Please design the right end wall of the control cabinet under a palletizing robot. Datum: the middle of the wall's lower edge on its outside face, y toward the back, z up.

The wall stands on a floor sheet 520 mm wide with 110 mm corner radii, and carries a rim of the same outline at z = 563. The flat front and back walls are 2 mm steel sheet. They end 125 mm in from the outside face, and all outside faces are flush and welded.

Three fittings with 22 mm threads and 30 mm collars go in at z = 492, with nuts behind: a stop button at y = 20, a key switch at y = 90, and a lamp in the middle of the front corner's curve, visible from front and side. Someone may hit the stop button with 200 N. Indoors, 0 to 40 °C; 1,000 a year.

The wall has to close the cabinet's end, follow both round corners and meet two flat sheets. I make it as one piece of 2 mm DC01, a soft steel that rolls easily and matches the neighbours at the butt welds.

The blank is about 672 mm long before rolling: 300 mm of flat, two quarter turns of 110 mm outside radius, and a 15 mm straight leg at each end. The legs put the seams on flat metal, where the neighbouring sheets line up without following a curve. Height is 563 mm, from floor to rim.

Three 22.5 mm holes take the fittings. The stop and the key switch sit on the flat. Under the lamp's 30 mm collar the curve falls away by 15² / (2 × 110) = 1 mm at the sides, so its nut bears on its rim. That is enough for a lamp, but the joint is not sealed.

CAD program (FreeCAD, mm):

```python
"""Cabinet right end."""

import FreeCAD as App
import Part
from FreeCAD import Vector

CABINET_W = 520
CABINET_R = 110
DECK_Z = 772
BEAM = 150
BEAM_Z = 50
PANEL_T = 2
DECK_T = 3
END_LEG = 15
FRAME_Z = BEAM_Z + BEAM
WALL_Z = FRAME_Z + DECK_T
WALL_H = DECK_Z - 2 * DECK_T - WALL_Z
LAMP_Z, LAMP_ANGLE, LAMP_D = 695, -45, 22
STOP_Y = 20
RELEASE_Y = 90  # the key switch that frees the arm without drive power, beside that stop button

OUTWARD = App.Rotation(Vector(0, 1, 0), 90)


def drill(part, places, d, depth):
    """Cuts these holes in the part."""
    above = 0.1
    tool = Part.makeCylinder(d / 2, depth + above, Vector(0, 0, -depth))
    return part.cut([tool.transformed(place.toMatrix()) for place in places])


def lamp_place():
    """In the middle of the front corner's curve, from the middle of the wall's lower edge."""
    turn = App.Rotation(Vector(0, 0, 1), LAMP_ANGLE)
    centre = Vector(-CABINET_R, CABINET_R - CABINET_W / 2, LAMP_Z - WALL_Z)
    return App.Placement(centre + turn.multVec(Vector(CABINET_R, 0, 0)), turn * OUTWARD)


def rounded_block(inset):
    """The end's block, this far inside the panel's outside, with its two corners rounded."""
    x_min, x_max = -CABINET_R - END_LEG, -inset
    width = CABINET_W - 2 * inset
    block = Part.makeBox(x_max - x_min, width, WALL_H, Vector(x_min, -width / 2, 0))
    corners = [
        e for e in block.Edges
        if abs(e.CenterOfMass.x - x_max) < 1e-6 and abs(e.CenterOfMass.z - WALL_H / 2) < 1e-6
        and abs(abs(e.CenterOfMass.y) - width / 2) < 1e-6
    ]
    return block.makeFillet(CABINET_R - inset, corners)


def cabinet_end(places, d, depth):
    """An end wall with both its rolled corners; its outside is x = 0."""
    end = rounded_block(0).cut(rounded_block(PANEL_T))
    return drill(end, places, d, depth)


def right_end_holes():
    """For the lamp, the stop button and the brake release."""
    buttons = [App.Placement(Vector(0, y, LAMP_Z - WALL_Z), OUTWARD) for y in (STOP_Y, RELEASE_Y)]
    return [lamp_place(), *buttons], LAMP_D + 0.5, 2 * PANEL_T


result = cabinet_end(*right_end_holes())
Part.show(result)
```
